A robot's camera head looks out through this dark, curved face, which tilts with it from level to 45° up. Origin on the tilt axis: depth forward, x left, z up. 50,000 a year.

- Shell: inside radius 69.3 to 69.5, floor z −58.2. Its window, 52 wide, from z −14.7 to 67° above level, must stay covered up to 40° of tilt. Wheel wells start at |x| 23.9, depth 40.6, with their front inner corners rounded to a radius of 5.5.
- Carrier: depth 51, 2.2 mm screws at (±13, ±24).
- Lamp board: depth 58.5, screws at (11.5, 13), (−11.5, −12). Its infrared lamps shine through the face.
- Lens: 10.4 mm nose, foam-sealed at depth 65; bezel 13.9 across, seated at 66.2.
- Lamp lens, motion sensor: 9.8 across, flanges 12.6 × 1.2, x ∓15.5.
- Microphone: 6 mm, z 13.5, to depth 65.4.
- Laser: 6 mm, z 29, depth 58.5, aimed 10° down.

The face must look black yet pass infrared, so it is moulded in a black polycarbonate grade made for that.

It is a band of a sphere, radius 68.8 and 1.8 mm thick, with 0.5 to 0.7 mm of air under the shell. At 59 mm wide it hides its edges 3.5 mm behind the window's sides, and it reaches 70° up. Below, a skirt follows the sphere down to 1 mm above the floor. It covers the window's sill to about 44° of tilt. Its lower corners are cut back round the wheel wells.

All bosses and sockets point straight back, so one core forms them. The bezel bears on a ledge of its own, which keeps a push on it off the lens. The laser's socket has a sloped roof that aims it, and a straight floor that lets the core out.

Screw pilots are about 1.95 mm for the 2.2 mm screws, as polycarbonate cracks round tighter ones.

The part in CadQuery (millimetres):

```python
"""Visor."""

from math import copysign, radians, sqrt, tan
import cadquery as cq

DRAFT = 1
DEEP_DRAFT = 0.6
PLATE = 1.8  # plates inside
RIB = 1.6
LEAD_IN = 0.3
SLIP = 0.15  # clearance on each side between mouldings
BOSS_D = 5
VISOR_PILOT_D = 1.9  # polycarbonate cracks round a tighter one
BALL_R = 71.5
CENTRE_HEIGHT = 66
FLAT_Z = -60
FLOOR_Z = FLAT_Z + PLATE
WHEEL_R = 19
AXLE_Y, AXLE_Z = -18, WHEEL_R - CENTRE_HEIGHT
SLOT_IN = 25
ARCH_R = 21
WELL_SPAN = (AXLE_Y - ARCH_R - RIB, AXLE_Y + ARCH_R + RIB)  # over the front and rear walls of the wheel wells
WELL_THIN_T = 1.1
WELL_NOSE_R = 5.5
MODULE = 0.6
DRIVE_TEETH = 22
AXLE_TEETH = 28
MOTOR_ASIDE = 9
MOTOR_Z = AXLE_Z + sqrt((MODULE * (DRIVE_TEETH + AXLE_TEETH) / 2) ** 2 - MOTOR_ASIDE**2)
MOTOR_H = 10
CHASSIS_TOP = MOTOR_Z - MOTOR_H / 2
VISOR_R, VISOR_T = 68.8, 1.8
VISOR_HALF, VISOR_TOP_ANGLE, VISOR_SKIRT_ANGLE = 29.5, 70, 57.6
SKIRT_CORNER = [(31, -41.5), (25.2, -49.7), (23.2, -51.8), (23, -60), (31, -60)]  # covers the window's corner at full tilt
SKIRT_GAP = 0.6  # round the corner of the wheel well
SKIRT_Z = FLOOR_Z + 1  # its tip stays off the shell's floor
BEZEL_D = 14
BEZEL_SEAT = 66.2
LEDGE_BACK = 65
LEDGE_BORE = 11
EYE_X, EYE_D = 15.5, 10
EYE_FLANGE_D = 12.6
EYE_FLANGE_T = 1.2
MIC_Z, MIC_HOLE_D = 13.5, 1.2
MIC_D = 6
MIC_FRONT = 65.4
LASER_Z, LASER_HOLE_D = 29, 5
LASER_D = 6
LASER_FRONT = 58.5
LASER_SOCKET_BACK = 52.5
LASER_DIP = 10  # with the head level the dot lies on the floor 0.54 m ahead
LAMP_DEPTH = 58.5
LAMP_SCREWS = [(11.5, 13), (-11.5, -12)]
CARRIER_DEPTH = 51
CARRIER_SCREWS = [(sx * 13, sz * 24) for sx in (1, -1) for sz in (1, -1)]
LENS_GASKET_D = 17


def leg(radius, *others):
    """The remaining coordinate of a point on a sphere."""
    return sqrt(radius**2 - sum(v**2 for v in others))


def place(pin, spots):
    """Copies of a pin at these spots (x, z), its levels measured forward from the ball's centre."""
    return cq.Workplane("XZ").pushPoints(spots).eachpoint(lambda loc: pin.moved(loc), True)


def boss(d, root, tip, draft=DRAFT, spots=((0, 0),)):
    """A drafted boss or core pin from the level root to the level tip, d across at its tip."""
    height = abs(tip - root)
    cone = cq.Solid.makeCone(
        d / 2 + height * tan(radians(draft)), d / 2, height, cq.Vector(0, 0, root), cq.Vector(0, 0, tip - root)
    )
    return place(cone, spots)


def bore(d, mouth, floor, lead_in=LEAD_IN, draft=0, spots=((0, 0),)):
    """A cored hole from the level mouth to the level floor, with a lead-in at its mouth."""
    r, way = d / 2, copysign(lead_in, floor - mouth)
    taper = (abs(floor - mouth) - lead_in) * tan(radians(draft))
    pin = (
        cq.Workplane("XZ")
        .polyline([(0, mouth), (r + lead_in, mouth), (r, mouth + way), (r - taper, floor), (0, floor)])
        .close()
        .revolve(360, (0, 0, 0), (0, 1, 0))
    )
    return place(pin.val(), spots)


def pilot(mouth, floor, spots):
    """A drafted hole for a thread-forming screw."""
    return bore(VISOR_PILOT_D + 0.05, mouth, floor, draft=DEEP_DRAFT, spots=spots)


def laser_rise(depth):
    """How far the laser's axis lies above its nose at this depth."""
    return (LASER_FRONT - depth) * tan(radians(LASER_DIP))


def laser_socket():
    """Its roof aims the laser downward; its floor lies along the mould's pull, and the carrier props the laser's tail"""
    rise = laser_rise(LASER_SOCKET_BACK)
    return (
        cq.Workplane("XZ", origin=(0, -LASER_SOCKET_BACK, LASER_Z + rise / 2))
        .slot2D(rise + LASER_D + 0.25, LASER_D + 0.25, 90)
        .transformed(rotate=(LASER_DIP, 0, 0), offset=(0, -rise / 2, LASER_FRONT - LASER_SOCKET_BACK))
        .slot2D(0.05 + LASER_D + 0.05, LASER_D + 0.05, 90)
        .loft(ruled=True)
    )


inner = VISOR_R - VISOR_T
eyes = [(EYE_X, 0), (-EYE_X, 0)]

# Collars, sockets and bosses
visor = (
    boss(LENS_GASKET_D, VISOR_R, LEDGE_BACK)
    .union(boss(EYE_FLANGE_D, VISOR_R, LAMP_DEPTH + EYE_FLANGE_T, spots=eyes))
    .union(boss(MIC_D + 2.6, VISOR_R, MIC_FRONT - 2.8, spots=[(0, MIC_Z)]))
    .union(
        boss(LASER_D + 3.8, VISOR_R, LASER_SOCKET_BACK, spots=[(0, LASER_Z + laser_rise(LASER_SOCKET_BACK) / 2)])
    )
    .union(boss(BOSS_D, VISOR_R, LAMP_DEPTH, spots=LAMP_SCREWS))
    .union(boss(BOSS_D, VISOR_R, CARRIER_DEPTH, spots=CARRIER_SCREWS))
    .intersect(cq.Workplane("XY").sphere(VISOR_R - VISOR_T / 2, direct=(1, 0, 0)))
)

# A band of the sphere, with a skirt that keeps the window covered as it tilts up
(x1, y1), (x2, y2) = [(x, leg(radius, x)) for x, radius in ((VISOR_HALF, VISOR_R), (VISOR_HALF - 0.1, inner))]
band = (
    cq.Workplane("XY")
    .transformed(rotate=(180 - VISOR_TOP_ANGLE, 0, 0))
    .moveTo(-x1, y1)
    .threePointArc((0, VISOR_R), (x1, y1))
    .lineTo(x2, y2)
    .threePointArc((0, inner), (-x2, y2))
    .close()
    .revolve(VISOR_TOP_ANGLE + VISOR_SKIRT_ANGLE, (0, 0, 0), (1, 0, 0))
)
corner = cq.Workplane("XZ", origin=(0, -25, 0)).polyline(SKIRT_CORNER).close().extrude(30)
visor = visor.union(band).cut(corner).cut(corner.mirror("YZ"))

# The skirt's corners are relieved from behind, round the wheel wells
relief = (
    cq.Workplane("XY")
    .box(ARCH_R, ARCH_R, CHASSIS_TOP - FLAT_Z, centered=False)
    .edges("|Z")
    .fillet(WELL_NOSE_R + SKIRT_GAP)
    .translate((SLOT_IN - WELL_THIN_T - SKIRT_GAP, WELL_SPAN[0] - SKIRT_GAP, FLAT_Z))
)
below = (
    cq.Workplane(
        cq.Plane(
            origin=(0, -leg(VISOR_R, SKIRT_Z), SKIRT_Z), xDir=(1, 0, 0), normal=(0, -tan(radians(3 * DRAFT)), 1)
        )
    )
    .rect(100, 100)
    .extrude(-20)
)
visor = visor.cut(relief).cut(relief.mirror("YZ")).cut(below)

# Openings for lens, lamp, motion sensor, microphone and laser; the bezel bears on a ledge, so that a push on it spares the lens
result = (
    visor.cut(boss(BEZEL_D + SLIP, BALL_R, BEZEL_SEAT))
    .cut(bore(LEDGE_BORE, LEDGE_BACK, BEZEL_SEAT))
    .cut(boss(EYE_D - 0.1, LAMP_DEPTH, BALL_R, DEEP_DRAFT, eyes))
    .cut(bore(MIC_D, MIC_FRONT - 2.8, MIC_FRONT, spots=[(0, MIC_Z)]))
    .cut(bore(MIC_HOLE_D, MIC_FRONT, BALL_R, spots=[(0, MIC_Z)]))
    .cut(laser_socket())
    .cut(boss(LASER_HOLE_D - 0.2, LASER_FRONT - 1, BALL_R, DEEP_DRAFT, [(0, LASER_Z)]))
    .cut(pilot(LAMP_DEPTH, LAMP_DEPTH + 6.6, LAMP_SCREWS))
    .cut(pilot(CARRIER_DEPTH, CARRIER_DEPTH + 10.4, CARRIER_SCREWS))
)
```
